This is the soft outer body of a six-rotor flying toy; 30,000 are needed a year. Heights count from the floor, radii from the craft's axis.

- Six arms leave the centre at 30°, 90° and so on: 5 mm square, axis 40.5 mm high.
- On each arm at radius 113 an oval support, 28 mm across the arm by 22, ends at 67 mm. A 4.2 mm stud stands 1.6 mm above it. A 20 x 15 mm washer with a 7.2 mm spigot comes down from above to 71.5 mm.
- Propellers of 190 mm turn on radius 250, at 71 to 80 mm.
- Electronics fill radius 45 up to 83 mm.
- A flat wall must touch this body before any blade.
- It takes a 10 N level push on its edge.
- A printed hexagonal sheet, 205 mm over corners, sticks on top.
- The shop's one foam weighs 150 g/l; the body should stay under 200 g.

Weight decides the shape. At 150 g/l a solid middle alone would weigh over 400 g, so the body is a shell of about 3 mm, open below. It is poured polyurethane with its own skin; the core leaves through the flat underside at 35 mm, and the outer walls have 2° of draft.

Seven honeycomb cells of 146 mm edge cover the centre and ring the rotors. The openings clear the blades by about 9 mm, and the rim reaches 34 mm beyond them. A thin shell twists easily, so each spoke between two openings has a web at its root, a diagonal brace and two webs at its fork, and each tip has one.

At each support a boss comes down to 67 mm under a well whose floor is at 72 mm. The washer squeezes these 5 mm of foam by 0.5 mm. Notches let the arms out. Seven 41 mm ports in the roof save about 4 g, and the printed sheet covers them.

The part in CadQuery (millimetres):

```python
"""Foam body."""

import math
import cadquery as cq

CELL = 146                                   # edge of a honeycomb cell
CELL_FLAT = CELL * math.cos(math.radians(30))
FOAM_Z, RIM_Z, DECK_Z, CAP_Z = 35, 59.5, 87, 106.5
FOAM_DRAFT = 2
FOAM_WALL = 3
WEB_T, WEB_DRAFT = 2.7, 0.5                  # a web at its edge; it thickens toward the skin
SPOKE_HALF, ROOT_WEB_X, BRACE_X, FORK_X, FORK_Y = 19.5, 155, 240, 270, 32   # where the webs end, along a spoke and across it
GUARD_W, GUARD_LAND, GUARD_R = 19.5, 1, 80   # rim at its narrowest, flat on its crest, corners of the opening
SHOULDER_IN, SHOULDER_OUT = 16, 13           # depth of the opening's rounded shoulder at the hub and at the tip
SHOULDER_ARC = (30, 75)                      # the shoulder is the part of an ellipse between these angles
CAP_FOOT, CAP_TOP = 117, 103.5               # radii over the corners
CEILING_Z, DOME_Z = DECK_Z - FOAM_WALL, CAP_Z - FOAM_WALL
DOME_FOOT, DOME_TOP = 114.5, 101.3
PORT_D, PORT_R = 41, 61
POST_R = 113
WELL_L, WELL_W, WELL_Z = 25, 19, 72
BOSS_L, BOSS_W, BOSS_Z = 33, 27, 67
WELL_HOLE = 7.6
ROD = 5
ROD_Z = 40.5
ROD_HI = ROD_Z + ROD / 2


def level(z):
    return cq.Workplane("XY", origin=(0, 0, z))


def polar(r, angle):
    return r * math.cos(math.radians(angle)), r * math.sin(math.radians(angle))


def rise(length, angle):
    return length * math.tan(math.radians(angle))


def ring(shapes, start=0):
    """Six copies of the shapes, turned about the hub."""
    turns = [cq.Location((0, 0, 0), (0, 0, 1), start + 60 * k) for k in range(6)]
    return cq.Workplane("XY").newObject([shape.moved(turn) for turn in turns for shape in shapes])


def crest_z(x):
    """The top of the guards falls evenly from the deck's edge to the tips."""
    return DECK_Z + (RIM_Z - DECK_Z) * (x - CELL_FLAT) / (2 * CELL_FLAT)


def opening_section(inset, corner, z_in, z_out):
    """A cell's hexagon, set in by inset, on a plane that tilts from z_in at the hub to z_out at the tip; its four outer corners are round."""
    tilt = math.atan2(z_out - z_in, 2 * CELL_FLAT)
    plane = cq.Plane(origin=(2 * CELL_FLAT, 0, (z_in + z_out) / 2), xDir=(math.cos(tilt), 0, math.sin(tilt)), normal=(-math.sin(tilt), 0, math.cos(tilt)))
    corners = [polar(CELL * (1 - inset / CELL_FLAT), 30 + 60 * k) for k in range(6)]
    section = cq.Wire.makePolygon([cq.Vector(x / math.cos(tilt), y, 0) for x, y in corners], close=True)
    outer = [v for v in section.Vertices() if v.X > -1]
    return section.fillet2D(corner, outer).moved(cq.Location(plane))


def opening(wall=0):
    """The room of one rotor: a rounded shoulder that grows out of the sharp hexagon, and a drafted side below it; with a wall, the back of these faces."""
    (start, end), sections = map(math.radians, SHOULDER_ARC), []
    wide, deep = math.sin(end) - math.sin(start), math.cos(start) - math.cos(end)
    for step in range(5):
        angle = start + (end - start) * step / 4
        inward, down = (math.sin(angle) - math.sin(start)) / wide, (math.cos(start) - math.cos(angle)) / deep
        slope = math.atan2(SHOULDER_IN / deep * math.sin(angle), (GUARD_W - GUARD_LAND) / wide * math.cos(angle))
        back, sunk = wall * math.sin(slope), wall * math.cos(slope) - 0.2
        sections.append(opening_section(GUARD_LAND + (GUARD_W - GUARD_LAND) * inward - back, 4 + (GUARD_R - 4) * inward + back,
                                        DECK_Z - SHOULDER_IN * down - sunk, RIM_Z - SHOULDER_OUT * down - sunk))
    shoulder = cq.Solid.makeLoft(sections)
    side = cq.Solid.makeLoft([sections[-1], opening_section(GUARD_W + 1 - wall, GUARD_R - 1 + wall, FOAM_Z - 1, FOAM_Z - 1)], True)
    return shoulder.fuse(side).clean()


def honeycomb(wall=0):
    """The seven cells with their sloping top and six openings; with a wall, the hollow under them."""
    outline = []
    for arm in range(30, 390, 60):
        x, y = polar(2 * CELL_FLAT, arm)
        outline += [(x + dx, y + dy) for dx, dy in (polar(CELL, arm + turn) for turn in (-90, -30, 30))]
    tip_z = crest_z(4 * CELL_FLAT)
    top = (
        level(FOAM_Z - 1 - wall).polygon(6, 8 * CELL)
        .workplane(offset=tip_z - (FOAM_Z - 1)).polygon(6, 8 * CELL)
        .workplane(offset=DECK_Z - tip_z).polygon(6, 2 * CELL)
        .loft(ruled=True)
    )
    return (
        level(FOAM_Z)
        .polyline(outline).close()
        .offset2D(rise(RIM_Z - FOAM_Z, FOAM_DRAFT) - wall, "intersection")
        .extrude(DECK_Z - FOAM_Z + 1, taper=FOAM_DRAFT)
        .intersect(top)
        .cut(ring([opening(wall)], 30))
    )


def foam_skin():
    """The body from outside, still solid beneath."""
    wells = (
        level(DECK_Z)
        .polarArray(POST_R, 30, 360, 6)
        .slot2D(WELL_L, WELL_W, 90)
        .extrude(WELL_Z - DECK_Z, taper=FOAM_DRAFT)
    )
    return (
        level(DECK_Z).polygon(6, 2 * CAP_FOOT)
        .workplane(offset=CAP_Z - DECK_Z).polygon(6, 2 * CAP_TOP)
        .loft()
        .union(honeycomb())
        .cut(wells)
    )


def web(start, end):
    """An upright web under the skin, between two places in plan."""
    run = cq.Vector(*end) - cq.Vector(*start)
    return (
        cq.Workplane(cq.Plane(origin=(*start, FOAM_Z - 1), xDir=run, normal=(0, 0, 1)))
        .moveTo(run.Length / 2, 0).rect(run.Length, WEB_T + 2 * rise(-1, WEB_DRAFT))
        .workplane(offset=DECK_Z - FOAM_Z + 1)
        .moveTo(run.Length / 2, 0).rect(run.Length, WEB_T + 2 * rise(DECK_Z - FOAM_Z, WEB_DRAFT))
        .loft()
        .val()
    )


def guard_webs():
    """One web closes a spoke's root, a brace crosses the spoke against twisting, two tie it into the fork of the rims, and one backs the rim at its tip"""
    return [web((ROOT_WEB_X, -SPOKE_HALF - 3), (ROOT_WEB_X, SPOKE_HALF + 3)), web((ROOT_WEB_X, -SPOKE_HALF), (BRACE_X, SPOKE_HALF + 1)),
            *[web((2 * CELL, 0), (FORK_X, side * FORK_Y)) for side in (-1, 1)], web(polar(3 * CELL_FLAT - GUARD_W, 30), polar(3 * CELL_FLAT, 30))]


def foam_room():
    """The hollow under guards, deck and cap, round the webs and the six bosses, with the ports and the rods' notches."""
    boss = (
        level(DECK_Z)
        .center(POST_R, 0)
        .slot2D(BOSS_L, BOSS_W, 90)
        .extrude(BOSS_Z - DECK_Z, taper=FOAM_DRAFT)
        .faces("<Z").edges().fillet(2.5)
        .cut(cq.Solid.makeCone(WELL_HOLE / 2 + 0.4, WELL_HOLE / 2, WELL_Z - BOSS_Z, pnt=cq.Vector(POST_R, 0, BOSS_Z)))
    )
    notches = (
        level(FOAM_Z)
        .polarArray(CELL_FLAT + GUARD_W - 4, 30, 360, 6)
        .rect(GUARD_W, ROD + 1.2)
        .extrude(ROD_HI + 0.3 - FOAM_Z, taper=3)
    )
    ports = (
        level(DOME_Z)
        .pushPoints([(0, 0)] + [polar(PORT_R, 30 + 60 * k) for k in range(6)])
        .circle(PORT_D / 2 + 0.2)
        .extrude(CAP_Z - DOME_Z, taper=3)
    )
    return (
        level(CEILING_Z).polygon(6, 2 * DOME_FOOT)
        .workplane(offset=DOME_Z - CEILING_Z).polygon(6, 2 * DOME_TOP)
        .loft()
        .union(honeycomb(FOAM_WALL))
        .union(notches)
        .union(ports)
        .cut(ring([boss.val()], 30))
        .cut(ring(guard_webs()))
    )


result = foam_skin().cut(foam_room())
```
